A tension spring opens the contacts of a 12 kV circuit breaker. One end hooks on a moving arm; the other needs a fixed anchor on the lid's 3 mm stainless rear wall.

- The spring is of 4.5 mm wire. Its end hook is 11.5 mm wide inside and lies in an upright plane.
- The spring pulls level, straight away from the wall.
- With the contacts open, the middle of the hook's wire must lie 18 to 18.5 mm from the wall's inner face.
- The pull is 350 N with the contacts open and 650 N with them closed, through 10,000 operations.
- The hook must go in by hand, from inside the lid.
- The lid is closed but unheated, so expect damp.
- We build 600 breakers a year, with one anchor in each.

Because the hook stands upright, the anchor is a flat tongue that lies level, with its hole pointing up and down. The spring then pulls along the tongue and doesn't bend it.

It is laser-cut from 4 mm 304 sheet and welded to the stainless wall by its 24 mm wide root. It needs no fold and no coating.

The hole is Ø7, so the 4.5 mm wire threads in easily. Its centre is 17.2 mm from the wall. Under tension the wire lies against the far side. A straight wire would lie at 17.2 + 1.25 = 18.45 mm. The hook's bend, of 5.75 mm inside radius, rests on the hole's upper and lower edges, so its middle lies 5.75 − √(5.75² − 2²) = 0.36 mm nearer the wall, at 18.09 mm. That is within the 18 to 18.5 mm asked.

Beyond the hole there are 6.5 mm of metal. That section, 6.5 × 4 mm, passes inside the 11.5 mm hook with room to swing it in.

The tongue tapers to 16 mm at its tip, and is about 19 mm wide at the hole. Beside the hole, 650 N gives 650 / (12 × 4) = 14 MPa, which is little for 10,000 pulls.

The part in OpenSCAD (millimetres):

```openscad
// Spring lug.

$fn = 96;

PIN_D = 10;
FLANGE_T = 4;
LID_W = 484;
LID_T = 3;
MAIN = [-68, 470];
ARM_R = 44;
DROP_ARM_OPEN = -110;
OPENING_SPRING = [35, 4.5, 145];
OPENING_HOOK = (PIN_D + OPENING_SPRING[1]) / 2;
LUG_EYE = 7;
LUG_TIP = 10;
DROP_PIN = polar(ARM_R, DROP_ARM_OPEN, MAIN);

eye = round(10 * (LID_W / 2 - LID_T + DROP_PIN[0] + OPENING_HOOK - OPENING_SPRING[2]
                  - (LUG_EYE - OPENING_SPRING[1]) / 2 + 0.2)) / 10;
length = eye + LUG_TIP;
root_y = 12;    // half width at the root
tip_y = 8;      // half width at the tip, before rounding
corner_r = 5;
eps = 0.01;

function polar(radius, angle, centre = [0, 0]) =
    centre + radius * [cos(angle), sin(angle)];

// A taper from root to tip, with both tip corners rounded
module outline() {
    slope = (root_y - tip_y) / length;
    x = length - corner_r;
    y = root_y - slope * x - corner_r * sqrt(1 + slope * slope);
    hull() {
        polygon([[0, -root_y], [x, -y], [x, y], [0, root_y]]);
        for (side = [-1, 1])
            translate([x, side * y])
                circle(r = corner_r);
    }
}

module lug() {
    difference() {
        linear_extrude(height = FLANGE_T, center = true)
            outline();
        translate([eye, 0, 0])
            cylinder(h = FLANGE_T + 2 * eps, d = LUG_EYE, center = true);
    }
}

lug();
```
